Chilled air at 3 °C, carrying all its condensed water, leaves the front of a heat exchanger and must enter the side of a separator that stands beside it, in a dryer built 1,000 times a year. The two sockets lie at one height and both face forward: from the exchanger socket's mouth, the separator's is 140 mm to the right and 3 mm further forward, and each takes a 22 mm tube 15 mm deep, with a 19 mm bore behind it. The joints are torch brazed, pressure is 50 bar and 75 at test, flow is 1.2 l/s at pressure, and 9 mm of foam follows.

Water travels with the air here, so the line must not have a low point where it could collect. I keep the whole pipe level, as a flat U.

Copper of 22 × 1.5 mm matches the sockets' bore, so there is no step to hold water, and the air moves at 0.0012 / 0.000284 = 4.2 m/s. Hoop stress at 50 bar is 34 MPa in the straights and about 38 MPa at the outside of the bends; at 75 bar that becomes 57 MPa, close to the yield of annealed copper, so the test must show that it holds its size.

Both bends have 44 mm radius, two diameters, for a CNC bender. Between them 52 mm stays straight. The cross leg's axis lies 92 mm forward of the exchanger's socket. This leaves at least 44.5 mm of straight between each socket and its bend, enough for the bender's clamp, and it keeps the torch off the curve. The tube is cut 312 mm long.

The part in FreeCAD (millimetres):

```python
"""Wet pipe. The origin is the tube's end in the exchanger's socket, 15 mm behind the socket's mouth; forward is -y."""

import math

import FreeCAD as App
import Part
from FreeCAD import Vector

LEAF_T = 1.2
GAP_T = 1.5
DIVIDER_T = 3
COVER_T = 8
CHANNELS = 12
GALLERY = (25, 120)
HALF = CHANNELS * (GAP_T + LEAF_T) - LEAF_T
STACK = 2 * COVER_T + 2 * HALF + DIVIDER_T
HX_X, HX_Y = -25, 10  # middle of the exchanger's rear face, in the dryer's coordinates
WET_X = HX_X + GALLERY[0]
STUB_L = 22
SOCKET = 15
SEP_X = 140
SEP_Y = -30
SHELL_D = 88.9
AIR = (22, 1.5, 44)
FRONT_SEAT = HX_Y - STACK - STUB_L + SOCKET

d, wall, radius = AIR
across = SEP_X - WET_X
low_y = -185 - FRONT_SEAT
end_y = SEP_Y - SHELL_D / 2 - STUB_L + SOCKET - FRONT_SEAT

# Bent tube, with its first point as the origin.
bend_y = low_y + radius
k = radius * math.sqrt(0.5)
p0 = Vector(0, 0, 0)
p1 = Vector(0, bend_y, 0)
p2 = Vector(radius, low_y, 0)
p3 = Vector(across - radius, low_y, 0)
p4 = Vector(across, bend_y, 0)
p5 = Vector(across, end_y, 0)
path = Part.Wire([
    Part.LineSegment(p0, p1).toShape(),
    Part.Arc(p1, Vector(radius - k, bend_y - k, 0), p2).toShape(),
    Part.LineSegment(p2, p3).toShape(),
    Part.Arc(p3, Vector(across - radius + k, bend_y - k, 0), p4).toShape(),
    Part.LineSegment(p4, p5).toShape(),
])


def sweep_circle(r):
    profile = Part.Wire([Part.makeCircle(r, p0, Vector(0, -1, 0))])
    return path.makePipeShell([profile], True, False)


result = sweep_circle(d / 2).cut(sweep_circle(d / 2 - wall))
Part.show(result)
```
